Lower pivot of the spring balancer on a robot arm: a pin that stands out of a cast bracket and carries a bought rod end.

1. Bracket: a blind bore of 45 mm, 52 mm deep, with a milled face round its mouth of 62 mm diameter. That face is the datum.
2. Rod end: ball with a 25 mm bore, 20 mm wide, centred 51 mm out from the datum. Its body is 17 mm thick and 68 mm across, swells between 21 and 44 mm from the ball's centre into a 34 mm shank, and swings as the arm moves.
3. The ball is held endwise by a 44 mm washer and an M12 screw.
4. Load: up to 15.4 kN across the pin at the ball's centre, forward or backward, through eight million arm cycles.
5. The pin must not turn or creep in the bracket.
6. Quantity: 1,000 a year.

The pin is a short cantilever under a load that reverses, so I take toughened 42CrMo4 bar, turned, with ground seats.

The 45 mm shank is 50 mm long and oversize by 0.06 mm, and is pressed in. A 52 mm collar stops it on the bracket's face. At the mouth of the bore the load bends the shank with 15.4 kN × 51 mm = 785 N m, or 88 MPa.

The collar ends 36 mm out. A 32 mm step, 5 mm long, carries on to the ball, so the swinging rod-end body has 6.5 mm of air beside the collar, and about 5 mm at the collar's rim, where it swells toward its shank.

The 25 mm seat is 19.5 mm long, half a millimetre shorter than the ball is wide, so the washer clamps the ball and not the pin's end. Where this seat begins, with the M12 thread inside it, the bending stress is highest: 154 N m / 1,450 mm³ = 106 MPa. That is modest for this steel, but only with radii in the inner corners: under a load that reverses, a sharp corner there can start a crack. So the pin has radii of 0.4 mm where the ball's seat begins, 1 mm where the 32 mm step meets the collar, and 0.8 mm where the shank meets the collar. The first corner then sees about 2.5 × 106 MPa = 265 MPa, against some 350 MPa that this steel bears without end. The ball's 0.5 mm chamfer and the bore's 1 mm lead-in leave room for the radii.

CAD program (CadQuery, mm):

```python
"""Balancer pin, lying along z: the bracket's face, the brief's datum, is at z = -264, the shank runs toward +z and the ball's centre is at z = -315."""

import math
import cadquery as cq

HARD_PRESS = 0.06
START = -324.5
BALANCER_PIN = ((25, -305), (32, -300), (52, -264), (45 + HARD_PRESS, -214))  # steps: diameter, end
EDGE = 1
PIN_RADII = {(25 / 2, -305): 0.4, (32 / 2, -300): 1, ((45 + HARD_PRESS) / 2, -264): 0.8}  # rounds of the pin's inner corners, each corner given as (radius, z); they keep cracks from starting there
BALANCER_PIN_THREAD = (12, 31, 25)  # size, drilled, tapped
TAP_DRILL = 10.2
DRILL_POINT = 0.36  # height of the drill's point over its radius


def at_corner(edge, corner):
    """Whether a round edge lies at a corner (radius, z)."""
    return math.dist((edge.radius(), edge.Center().z), corner) < 0.01


def spun(corners):
    """A half section (radius, z) revolved about z."""
    return cq.Workplane("XZ").polyline(corners).close().revolve(360, (0, 0), (0, 1))


corners = [(0, START)]
begin = START
for d, end in BALANCER_PIN:
    corners += [(d / 2, begin), (d / 2, end)]
    begin = end
corners.append((0, begin))

# the outer corners are chamfered, the inner ones rounded
pin = (
    spun(corners)
    .edges("%CIRCLE")
    .filter(lambda e: not any(at_corner(e, corner) for corner in PIN_RADII))
    .chamfer(EDGE)
)
for corner, radius in PIN_RADII.items():
    pin = pin.edges("%CIRCLE").filter(lambda e: at_corner(e, corner)).fillet(radius)

# tapped hole in the ball's end, ending in the drill's point
size, drilled, tapped = BALANCER_PIN_THREAD
r = TAP_DRILL / 2
end_thread = spun([
    (0, START),
    (size / 2, START),
    (size / 2, START + tapped),
    (r, START + tapped),
    (r, START + drilled),
    (0, START + drilled + DRILL_POINT * r),
])

result = pin.cut(end_thread)
```
